- Job: join a swinging square tube to the fork above it. The whole lifter and its pane hang on this piece.
- Datum: axis of a 12 mm cross pin through the tube.
- Tube: 29 mm square inside; its top edge is 15 mm above the datum.
- Fork: a 10 mm pin, parallel to the first and 43 mm above it. The slot is 10.4 mm wide and its roof 13 mm above the pin. The legs end 10 mm below the pin and are up to 26 mm deep.
- Motion: the tube leans up to 27° each way while the fork stays plumb. The swing must end by itself before 40°.
- Load: 3.3 kN, always plumb.
- Quantity: 60 a year, for indoor use.

A leaning tube turns the plumb load into bending: 3.3 kN × sin 27° = 1.5 kN across the piece. At the foot of the neck, 24 mm below the upper pin, this makes 36 Nm. A 14 mm neck then sees about 135 MPa in bending and 20 MPa in tension. For a single piece with a load overhead I want a large reserve, hence 42CrMo4.

It is turned in one piece, 110 mm long. The 28.5 mm tail fills the tube's bore and reaches 58 mm below its pin, so the tube's walls take the tipping moment and not the pin alone.

The head is milled to a 10 mm tongue. Its flats run 17 mm below the eye, past the fork's legs at every angle. Its top corners, 10 mm out and 9 mm up, meet the fork's roof at 33° and so end the swing without another part.

Both eyes are reamed in a jig to keep them parallel.

CAD program (FreeCAD, mm):

```python
"""Hanger. Its tail is pinned in the upright; its tongue hangs on the sway pin, and the tongue's corners end the swing."""

import FreeCAD as App
import Part
from FreeCAD import Vector

X = Vector(1, 0, 0)
Z = Vector(0, 0, 1)
SIDES = (-1, 1)
BEAM = (45, 4, 6)
BEAM_HALF = BEAM[0] / 2
THICK = 8
PIN_D = 12
TILT_Z = 160
POST_L = 700
LUG_TOP = 38
POST_Z = TILT_Z + LUG_TOP + 2 * THICK
HEAD_Z = POST_Z + POST_L + THICK + BEAM_HALF
BOOM_Z = HEAD_Z + BEAM_HALF
PIVOT_Z = BOOM_Z + 36
UPRIGHT_HEAD = 15
UPRIGHT_ARM = 175
HANG_Z = PIVOT_Z + UPRIGHT_ARM
SWAY_Z = PIVOT_Z + 218
SWAY_PIN_D = 10
HANGER_TAIL, HANGER_NECK = (28.5, 58), 14  # the tail in the upright: diameter, length under its pin
TONGUE_R, TONGUE_T, TONGUE_TOP, TONGUE_FLAT = 10, 10, 9, 17


def rod(d, start, length, way=Z):
    return Part.makeCylinder(d / 2, length, Vector(*start), way)


def block(x, y, z):
    """A box between two x, two y and two z."""
    return Part.makeBox(abs(x[1] - x[0]), abs(y[1] - y[0]), abs(z[1] - z[0]), Vector(min(x), min(y), min(z)))


def turned(*profile):
    """Revolves (radius, z) points about z."""
    points = [Vector(radius, 0, z) for radius, z in profile]
    half = Part.Face(Part.makePolygon(points + points[:1]))
    return half.revolve(Vector(0, 0, 0), Z, 360)


r, neck, low, eye_z = HANGER_TAIL[0] / 2, HANGER_NECK / 2, -HANGER_TAIL[1], SWAY_Z - HANG_Z
head, top = eye_z - TONGUE_TOP, eye_z + TONGUE_TOP
part = turned((0, low), (r - 1, low), (r, low + 1), (r, UPRIGHT_HEAD - 3), (neck, UPRIGHT_HEAD + 4), (neck, head - 5), (TONGUE_R, head + 2), (TONGUE_R, top), (0, top))
for side in SIDES:
    part = part.cut(block((side * TONGUE_T / 2, side * r), (-r, r), (eye_z - TONGUE_FLAT, top)))
part = part.cut(rod(PIN_D, (-20, 0, 0), 40, X))
part = part.cut(rod(SWAY_PIN_D, (-20, 0, eye_z), 40, X))

result = part.removeSplitter()
Part.show(result)
```
